Each end of a walking toy's crankshaft needs a crank that carries a leg on a pin 2.2 mm off the shaft's axis, which makes 400,000 cranks a year, and one part has to serve both ends, half a turn apart. Distances run outward from the motor plate's face: the shaft, 2.5 mm in diameter with a flat 0.4 mm deep on the same side of both ends, stops at 3.4 mm; a rocking pawl and its rivet move within 1.8 mm of the plate and come to about 3 mm from the shaft's axis; and the leg's bore, 3.1 mm at its mouth and narrowing by 0.5° a side, runs from 4.3 to 15.0 mm, with a push-on clip for a 2 mm shaft beyond it. The pin carries the toy's whole weight, up to 1.28 N.

At this number a shape with an offset pin, a blind bore and a flat is best cast complete in zinc, with no machining.

A hub 4.8 mm in diameter and 2 mm long starts 0.2 mm off the plate. It passes inside the pawl's sweep and puts the web at 2.2 mm, clear of pawl and rivet. The web is 2 mm thick, and the leg bears on its face.

The bore is 3.2 mm deep and 0.05 mm tight on the shaft. It ends in the web, so the crank is pressed until it bottoms. Its flat faces at right angles to the throw. Turned round for the other end, the same casting therefore points the opposite way.

The pin is 2.9 mm at the root and tapers with the leg's bore, which gives it draft and keeps 0.2 mm of play all along. At 15.1 mm it steps down to 2 mm for the clip. That shoulder alone doesn't keep the clip from pinching the leg: the clip is flat only outside 4 mm in diameter and dished outward within, so when its rim presses the leg against the web, it still clears the 2.7 mm shoulder by 0.15 mm. So the pin's end sets the depth: the clip is pushed on with a punch whose hole, 4.2 mm wide and 2.15 mm deep, bottoms there at 17.5 mm. That leaves the 0.25 mm thick rim at 15.1 mm, 0.1 mm off the leg.

The part in CadQuery (millimetres):

```python
"""Crank. Pressed on the crankshaft's end to the bottom of its bore, with its throw along x. The hub holds the web clear of the rocking pawl, and the pin steps down for the clip that keeps the leg on. The pin's end stops the punch that sets this clip.
z runs outward from the hub's free end, 0.2 mm off the motor plate's face. CRANK_X, LEG_X, PIN_START and PIN_END count from the toy's middle, 10 mm inside that face."""

import math

import cadquery as cq

DRAFT = 1
LEG_X = (12, 25)
WIRE_D = 2
WIRE_CHAMFER = 0.2
END_PLAY = 0.1
TIGHT = 0.05
JOURNAL_D = 2.5
FLAT_DEPTH = 0.4
THROW = 2.2
CRANK_X, CRANK_HUB_D, CRANK_HUB_L, CRANK_WEB_D, CRANK_WEB_T, CRANK_SEAT_L, CRANK_PIN_D, PIN_DRAFT, PIN_END = 10.2, 4.8, 2, 5.2, 2, 3.2, 2.9, 0.5, 27.5
PIN_START = CRANK_X + CRANK_HUB_L + CRANK_WEB_T


def flatted(d):
    """A round with one flat, toward +y."""
    y = d / 2 - FLAT_DEPTH
    x = math.sqrt((d / 2) ** 2 - y**2)
    return cq.Workplane("XY").moveTo(-x, y).threePointArc((0, -d / 2), (x, y)).close()


web, shoulder = PIN_START - CRANK_X, LEG_X[1] + END_PLAY - CRANK_X
hub = cq.Workplane("XY", origin=(0, 0, CRANK_HUB_L)).circle(CRANK_HUB_D / 2).extrude(-CRANK_HUB_L, taper=3 * DRAFT)
pin = cq.Workplane("XY", origin=(THROW, 0, web)).circle(CRANK_PIN_D / 2).extrude(shoulder - web, taper=PIN_DRAFT)
tip = (
    cq.Workplane("XY", origin=(THROW, 0, shoulder))
    .circle(WIRE_D / 2)
    .extrude(PIN_END - CRANK_X - shoulder)
    .faces(">Z")
    .edges()
    .chamfer(WIRE_CHAMFER)
)
crank = (
    cq.Workplane("XY", origin=(THROW / 2, 0, CRANK_HUB_L))
    .slot2D(THROW + CRANK_WEB_D, CRANK_WEB_D)
    .extrude(CRANK_WEB_T, taper=2 * DRAFT)
    .union(hub)
    .union(pin)
    .union(tip)
    .cut(flatted(JOURNAL_D - TIGHT).extrude(CRANK_SEAT_L))
)

result = crank
```
